Holds a crossed roller bearing in an upright and carries the felt that keeps grit out. Depths run from the upright's front face into it.
- Recess in the upright: 96 mm across, 3.7 mm deep, with eight M3 threads on an 87 mm circle, the first at 22.5 degrees.
- Bearing: 80 mm outside, front face at 3.5 mm. It may be up to 0.12 mm narrow. Only its outer ring, outside 74 mm diameter, may be touched.
- Spindle: a 56 mm shoulder passes through. Its head turns 0.5 mm in front of the upright.
- Felt: 72 x 60 x 3 mm, rubbing on the head, to be squeezed by about a quarter with little drag.
- Load: up to 9 N m of tilt through the bearing.
- Grit and coolant; 300 a year.

With the head turning 0.5 mm away, nothing may stand proud. The cap is therefore a flat ring, 95.5 mm across and 3.5 mm thick, held by eight countersunk M3 screws that finish flush. It is turned from C45 bar, drilled, countersunk and blackened.

Its rear face touches the bearing only outside 74 mm; inside that it steps back 0.5 mm to clear the seal. At 3.5 mm thick it leaves 0.2 mm of air above the recess's floor. A bearing 0.12 mm narrow is still clamped.

The felt drops into a 72 mm seat, 1.7 mm deep, and the head presses it to 2.2 mm, a squeeze of 27%. Behind it the bore is 68 mm, so only a 2 mm rim backs the felt. The rest can give way, which keeps the drag low.

CAD program (CadQuery, mm):

```python
"""Bearing cap. Clamps the bearing's outer ring; its ledge squeezes only the front felt's rim, so that this drags little."""

import cadquery as cq

M2 = 2
M3 = 3
M4 = 4
M5 = 5
M8 = 8
CLEAR = {M2: 2.4, M3: 3.4, M4: 4.5, M5: 5.5, M8: 9}  # ISO 273 medium
SINK_D = 6.7  # ISO 10642 M3
RIB_D = 74
CAP_D = 95.5
CAP_T = 3.5
CAP_BORE = 68
CAP_CIRCLE = 87
CAP_SCREWS = 8
FELT_SEAT = 1.7
FRONT_FELT_OD = 72
FACE_GAP = 0.5


def half_section(*points):
    """The section of a turned piece, from (radius, z) corners."""
    return cq.Workplane("XZ").polyline(points).close()


cap = half_section(
    (FRONT_FELT_OD / 2, 0), (CAP_D / 2, 0), (CAP_D / 2, CAP_T), (RIB_D / 2, CAP_T), (RIB_D / 2, CAP_T - FACE_GAP),
    (CAP_BORE / 2, CAP_T - FACE_GAP), (CAP_BORE / 2, FELT_SEAT), (FRONT_FELT_OD / 2, FELT_SEAT),
).revolve(360, (0, 0, 0), (0, 1, 0))

cap = (
    cap.faces("<Z").workplane(origin=(0, 0, 0))
    .polarArray(CAP_CIRCLE / 2, 0.5 * 360 / CAP_SCREWS, 360, CAP_SCREWS)
    .cskHole(CLEAR[M3], SINK_D, 90)
)

result = cap
```
